- Sets the bearing preload of a dividing head's spindle from the rear, and must hold that setting. 1,500 a year.
- Datum: rear face of a needle thrust bearing, 25 × 42 mm, which this part presses forward. Its rear washer turns with the spindle.
- Spindle: M25 × 1.5, thread from 2 to 9.5 mm behind the datum.
- Bar up to 12 mm comes out through the spindle and must not be blocked.
- Room: the head tilts about a cross axis 65.5 mm ahead of the datum, and this part then swings through a channel 47 mm wide and 79 mm in radius. The bearing lies in a 46 mm bore in the head, which runs on round this part to as much as 7.5 mm behind the datum.
- Load: the preload, plus up to 500 N if the cut pulls the work forward.
- Adjusted by hand in small steps, from behind, and locked without shifting the setting.
- Coolant and chips.

Preload is set by a few degrees of turn, so the lock must not move the nut. A second nut would do that, and the channel has no length for one. I slit this one instead: a 1 mm cut, 3 mm from the rear face, frees a thin leaf that stays joined at one side. An M4 countersunk screw draws the leaf toward the rest of the nut, and the two parts of the thread grip the spindle between them.

The outside is 45 mm. That gives 10 mm of wall, just enough for the screw's 8.4 mm countersink, covers the 42 mm bearing, and leaves 1 mm each side in the channel and 0.5 mm all round in the bore.

At 10 mm long, a square rear corner would swing at radius 78.8, only 0.2 mm clear. A 1.5 mm chamfer brings it to 78.4.

It is turned from C45, then slit, drilled, tapped and blackened. A 5 mm blind hole lies opposite the screw.

CAD program (OpenSCAD, mm):

```openscad
// Rear nut. Z = 0 is its rear face; the top face, at NUT_L, presses on the bearing.

$fn = 96;

eps = 0.01;

NUT_D = 45;
NUT_L = 10;
JOURNAL = 25;
NUT_SCREW_R = 17;
SLIT_Z = 3;
SLIT = 1;
SLIT_X = -9;

// Chamfers of the ring
BORE_BOTTOM = 0.3;
RIM_BOTTOM = 1.5;
RIM_TOP = 0.5;
BORE_TOP = 1;

// Holes
TAP_D = 4;
SCREW_D = 4.5;
SCREW_HEAD_D = 8.4;
PIN_D = 5;
PIN_DEPTH = 5;

module ring() {
    ri = JOURNAL / 2;
    ro = NUT_D / 2;
    rotate_extrude()
        polygon([
            [ri + BORE_BOTTOM, 0],
            [ro - RIM_BOTTOM, 0],
            [ro, RIM_BOTTOM],
            [ro, NUT_L - RIM_TOP],
            [ro - RIM_TOP, NUT_L],
            [ri + BORE_TOP, NUT_L],
            [ri, NUT_L - BORE_TOP],
            [ri, BORE_BOTTOM]
        ]);
}

// Hole upwards from the bottom face
module drilled(d, depth) {
    translate([0, 0, -eps])
        cylinder(h = depth + eps, d = d);
}

// 90 degree countersink in the bottom face
module countersink(d) {
    translate([0, 0, -eps])
        cylinder(h = d / 2 + eps, r1 = d / 2 + eps, r2 = 0);
}

module slit() {
    translate([SLIT_X, -NUT_D / 2 - 1, SLIT_Z])
        cube([NUT_D, NUT_D + 2, SLIT]);
}

difference() {
    ring();
    translate([NUT_SCREW_R, 0, 0]) {
        drilled(TAP_D, NUT_L + 1.5);
        drilled(SCREW_D, SLIT_Z + SLIT / 2);
        countersink(SCREW_HEAD_D);
    }
    translate([-NUT_SCREW_R, 0, 0])
        drilled(PIN_D, PIN_DEPTH);
    slit();
}
```
